Air enters each finger actuator of a rehabilitation glove through this part. Take the actuator's open mouth as datum. Inward from it runs a soft polyurethane collar (85 Shore A) of 10.5 mm bore, 6 mm deep to the first fold. On the collar's outside, 2 to 4.3 mm in, is a bead that holds the actuator in its frame; it must not be able to collapse inward.

Outward, the frame's rear wall has a 12.8 mm hole, its outer face 12 mm from the mouth. The part is put in through that hole, and a soft PVC tube of 4 mm bore and 7 mm outside follows it. Pressure runs from -70 to +130 kPa, and the joint to the collar must be permanent and airtight. 100,000 are needed each year.

A permanent, airtight joint to polyurethane is easiest with more polyurethane, so I choose a hard grade, 70 Shore D, and solvent weld it. The spigot is 10.6 mm, 0.1 mm tight in the collar, and 5 mm long. That carries it past the bead, which its 1.5 mm wall backs from inside. At 130 kPa the air pushes with 11 N on about 147 mm² of weld, since the lead-in leaves 4.4 mm of the spigot at full diameter, or 0.08 MPa.

A 12.2 mm flange, 1.5 mm thick, stops against the mouth and still passes the 12.8 mm hole. Behind it a 7 mm barb with one 4.9 mm crest stretches the 4 mm tube. The barb ends 8.5 mm from the mouth, inside the frame, where the wall shields it.

The part is injection moulded round two core pins that meet at the flange. The airway is 2.6 mm at the barb's tip, tapers slightly for draft, and opens to 7.6 mm in the spigot.

CAD program (CadQuery, mm):

```python
"""Inlet nipple."""

import math
import cadquery as cq

NECK_D = 10.6
LAP = 5
DRAFT = 1
LEAD_IN = 0.3
BARB_L, BARB_CONE, BARB_STEM, BARB_CREST, BARB_TIP, AIRWAY = 7, 4, 4.3, 4.9, 4.1, 2.6  # for tube of 4 bore
FLANGE_D, FLANGE_T, SPIGOT_BORE = 12.2, 1.5, 7.6  # of the inlet nipple, which passes the hole in the frame's rear wall
LEAN = 0.15


def barb(start, length=BARB_L):
    """The outline (x, radius) of a hose barb from its shoulder to its tip."""
    crests = [start + x for x in range(BARB_L - BARB_CONE, length, BARB_CONE)]
    return [(start, BARB_STEM / 2), *[(x, d / 2) for x in crests for d in (BARB_STEM, BARB_CREST)], (start + length, BARB_TIP / 2)]


def turned(outline):
    """A solid round X from its outline (x, radius)."""
    return (
        cq.Workplane("XY")
        .polyline([(outline[0][0], 0), *outline, (outline[-1][0], 0)])
        .close()
        .revolve(360, (0, 0, 0), (1, 0, 0))
    )


def airway(start, mouth, bore=AIRWAY):
    """A cored bore along X, with half a degree of draft from its mouth."""
    return [(start, bore / 2 - (mouth - start) * math.tan(math.radians(DRAFT / 2))), (mouth, bore / 2)]


NIPPLE = [(-LAP, NECK_D / 2 - LEAD_IN), (2 * LEAD_IN - LAP, NECK_D / 2), (0, NECK_D / 2), (0, FLANGE_D / 2), (FLANGE_T - LEAN, FLANGE_D / 2), *barb(FLANGE_T)]

# A hard grade of the actuator's polyurethane; its spigot is solvent welded into the actuator's collar and backs the bead
body, bore = turned(NIPPLE), turned([(-LAP, SPIGOT_BORE / 2), (0, SPIGOT_BORE / 2 - LEAN), *airway(0, NIPPLE[-1][0])])

result = body.cut(bore)
```
